Tall openings weaken the 3 mm ABS panels round a robot's torso. Design a stiffener for the panel edge beside each opening.

Measured from the robot's axis, the panel's inside is at radius 214. The panel is screwed to two frame rings, 736 mm apart between screws; the clear height between the rings is 728. The opening is 653 tall, and its edge lies 22° from its middle. Behind it a lamp cassette turns about an upright pivot at radius 180, sweeping 81 mm round it; stay clear of that.

A cleaner's hand may press 30 N at mid-height, and the edge should give less than 3 mm. Panel temperature varies by 20 K, and the stiffener must not bow the panel. Nothing may show outside. We need 1,800 a year.

Stiffness per millimetre of room is what counts, so I take a stock aluminium angle, 10 × 20 × 1.5 mm, and saw it to 714 mm. It needs no tool and no drilling. At that length it covers the whole opening and still fits between the rings.

The 20 mm leg stands inward and does the work: the section has about 1,770 mm⁴. Under 30 N over 736 mm it bends 30 × 736³/(48 × 69,000 × 1,770) = 2.0 mm, counting the panel only where it carries the rib's ends to the screws and, through the tape, keeps the rib from bending sideways. A loose angle would bend sideways too, and give 3.0 mm. Set 27° from the opening's middle, with the standing leg on the far side, it clears the turning cassette by about 10 mm.

The 10 mm leg is the bonding face. ABS grows about 0.8 mm more than aluminium over this length at 20 K, so the rib goes on with soft foam tape that can shear, not with screws or hard cement.

The model, in FreeCAD:

```python
"""Panel rib, drawn from its own corner: y = 0 is the bonding face, +y points into the robot and z = 0 is the lower end at one edge of an opening; at the other the rib stands upside down."""

import FreeCAD as App
import Part
from FreeCAD import Vector

RIB = (10, 20, 1.5)
RIB_Z = (392, 1106)  # heights of its ends above the floor

wide, deep, t = RIB
points = [(0, 0), (wide, 0), (wide, t), (t, t), (t, deep), (0, deep)]
profile = Part.Face(Part.makePolygon([Vector(x, y, 0) for x, y in points + points[:1]]))
rib = profile.extrude(Vector(0, 0, RIB_Z[1] - RIB_Z[0]))

result = rib
Part.show(result)
```
